Small screwed hatches close the underside of a tailplane, and the skin there is too thin to hold a screw. We want a block inside that does: two for each hatch, 320 a year.

Take x forward from the elevator's hinge line. The skin is polycarbonate, 1.5 mm thick. Its outside lies 24.6 mm below the chord plane at x 84, 25.3 at 98, 22.2 at 196 and 19.8 at 210, following a four-digit section 52 thick on a 375 chord, nose at x 245. The shape doesn't change along the span.

Two tapping screws, 2.9 x 9.5 mm, enter square to the skin at x 98 and 196. Their line runs 4.5 mm inside the hatch's edge, and the gap round the hatch is 1.5 mm. The block is fixed to the skin beyond that gap. A spar tube ends at x 79, and a cable runs at x 222.

The hatch pulls with about 30 N in flight.

At 320 a year, a curved block that needs no tool is best cut flat. I rout it from 20 mm ABS sheet, which a laser would melt and burn, with poisonous fumes, with the tailplane's inner curve as one edge; the sheet's thickness becomes the block's width along the span. ABS bonds well to the skin and takes tapping screws.

With the screws in the middle of the 20 mm, the block reaches 4 mm onto the skin beyond the gap, where it is glued, and 14.5 mm under the hatch. That narrow land is its weak point, but over 126 mm it gives 500 mm² for half of 30 N.

It runs from x 84 to 210, clear of both spar tube and cable. About 14 mm of depth lets the 2.3 mm pilot holes stay blind, and the screws end well inside them. The holes are drilled in a jig, each square to the skin at its own place.

The model, in CadQuery:

```python
"""Elevator cleat."""

import cadquery as cq

BOND = 0.09  # half of a glue line
SKIN = 1.5  # wing and tail shells, and the booms' fairings and saddles
TAILPLANE = (245, 52)  # leading edge, thickness
COVE, COVE_HALF = 8, 18.7  # where the skin ends over a control surface's nose
FLAP_CHORD = 130
HATCH_SCREWS = (98, 196)
CLEAT, CLEAT_X = (20, 14), (84, 210)  # wide, deep


def foil(inset=0):
    """The lower line of the tailplane, from the leading edge to the cove, inset from the outside."""
    lead, thick = TAILPLANE
    chord = lead + FLAP_CHORD
    last = (lead - COVE) / chord

    def naca(s):
        return 5 * thick * (0.2969 * s ** 0.5 - 0.126 * s - 0.3516 * s ** 2 + 0.2843 * s ** 3 - 0.1015 * s ** 4)

    def point(u):
        return cq.Vector(lead - last * u * u * chord, -naca(last * u * u) - (COVE_HALF - naca(last)) * u ** 6)

    points = [cq.Vector(lead - inset, 0)]
    for u in (k / 14 for k in range(1, 14)):
        way = (point(u + 1e-4) - point(u - 1e-4)).normalized()
        points.append(point(u) + cq.Vector(way.y, -way.x) * inset)
    return points + [cq.Vector(COVE, inset - COVE_HALF)]


def foil_edge(points):
    nose = points[1] - points[0]
    return cq.Workplane("XY").spline(
        points,
        tangents=[cq.Vector(0.02 * nose.x, nose.y), points[-1] - points[-2]],
        parameters=list(range(len(points))),
        scale=False,
    )


def foil_height(x):
    points = foil()
    a, b = next((a, b) for a, b in zip(points, points[1:]) if b.x <= x)
    return a.y + (b.y - a.y) * (x - a.x) / (b.x - a.x)


def skin_seat(x):
    """A point outside on the lower skin, and the way into the cleat there."""
    edge = foil_edge(foil()).val()
    at = min((k / 1000 for k in range(1001)), key=lambda u: abs(edge.positionAt(u).x - x))
    along = edge.tangentAt(at)
    return edge.positionAt(at), cq.Vector(along.y, -along.x)


heights = [foil_height(x) + SKIN + CLEAT[1] for x in CLEAT_X]
block = (
    cq.Workplane("XY")
    .polyline([(CLEAT_X[0], -100), (CLEAT_X[1], -100), (CLEAT_X[1], heights[1]), (CLEAT_X[0], heights[0])])
    .close()
    .extrude(CLEAT[0], both=True)
)
piece = (
    foil_edge(foil(SKIN + BOND))
    .lineTo(COVE, 0)
    .close()
    .extrude(CLEAT[0] / 2, both=True)
    .intersect(block)
)
for seat, way in (skin_seat(x) for x in HATCH_SCREWS):
    screw = cq.Workplane(cq.Plane(seat, (0, 0, 1), way)).circle(2.3 / 2).extrude(13)
    piece = piece.cut(screw)

result = piece
```
